Over each motor of a drone turns a cover that keeps rain out of the windings, lets their cooling air escape, and carries the propeller. The datum is the motor's top face, a boss 24 mm across with a 4 mm pilot standing 8.5 mm high and two M3 threads at ±6 mm. A fixed lip of 78.2 mm outside diameter surrounds the motor and ends 2.3 mm below that face; the pod's rim is 7.8 mm below it. The propeller's hub is 4.5 mm thick, with holes for the pilot, the two screws and two 3 mm drive pins at ±7.5 mm, on a line square to that of the screws. Torque peaks at 1.6 N m, and speed at 4,560 rpm. Each drone has six, so a year needs 1,200.

A cover that spins at 4,560 rpm must run true, so I turn it from 6061 bar, with inside, skirt and pilot hole cut in one chucking.

It is 93 mm across with a 1.2 mm wall. The skirt hangs 4.8 mm below the motor's face and so overlaps the fixed lip by 2.5 mm. Drops cannot enter straight, while air leaves through the 2.3 mm over the lip and the 6.2 mm beside it. The skirt's edge stays 3 mm above the pod's rim.

The propeller sits on a boss of 24 mm, 3.5 mm high. With the wall this gives 4.7 mm of metal, in which the drive pins are pressed; 1.2 mm alone would hardly hold them. At 1.6 N m each pin carries 1.6 / 0.015 = 107 N. The pin holes are 2.98 mm, and the screws pass through 3.4 mm holes into the motor.

The model, in build123d:

```python
"""Motor cap. z = 0 is the top of its wall, 1.2 mm above the motor's top face, and z points up to the propeller."""

from build123d import *

CLEAR = {2.2: 2.4, 2.5: 2.9, 3: 3.4, 4: 4.5, 5: 5.3, 6: 6.4}  # clearance holes by thread
PIN_PRESS = 0.02  # how much smaller than a dowel its hole is reamed
CAP_D = 93
CAP_H = 6
CAP_WALL = 1.2
CAP_BOSS_D, CAP_BOSS_H = 24, 3.5
MOTOR_PILOT_D = 4
PROP_SCREW_R = 6
DRIVE_PIN_R = 7.5
DRIVE_PIN_D = 3


def half_section(points):
    """A half section of (radius, z) points, to be revolved about z."""
    with BuildSketch(Plane.XZ) as section:
        Polygon(*points, align=None)
    return section.sketch


CAP_EDGE = 0.6
CAP_TOP_SIDE = [(CAP_BOSS_D / 2 - 0.3, CAP_BOSS_H), (CAP_BOSS_D / 2, CAP_BOSS_H - 0.3), (CAP_BOSS_D / 2, 0), (CAP_D / 2 - CAP_EDGE, 0), (CAP_D / 2, -CAP_EDGE)]
CAP_SKIRT = [(CAP_D / 2 - 0.3, -CAP_H), (CAP_D / 2, 0.3 - CAP_H)]
CAP_INSIDE = [(CAP_D / 2 - CAP_WALL, -CAP_H), (CAP_D / 2 - CAP_WALL, -CAP_WALL), (0, -CAP_WALL)]
PROP_SCREW_SPOTS = [(0, -PROP_SCREW_R), (0, PROP_SCREW_R)]
DRIVE_PIN_SPOTS = [(-DRIVE_PIN_R, 0), (DRIVE_PIN_R, 0)]

with BuildPart() as cap:
    revolve(half_section([(0, CAP_BOSS_H)] + CAP_TOP_SIDE + CAP_SKIRT[::-1] + CAP_INSIDE), Axis.Z)
    Hole(MOTOR_PILOT_D / 2)
    for spots, d in ((PROP_SCREW_SPOTS, CLEAR[3]), (DRIVE_PIN_SPOTS, DRIVE_PIN_D - PIN_PRESS)):
        with Locations(*spots):
            Hole(d / 2)

result = cap.part
```
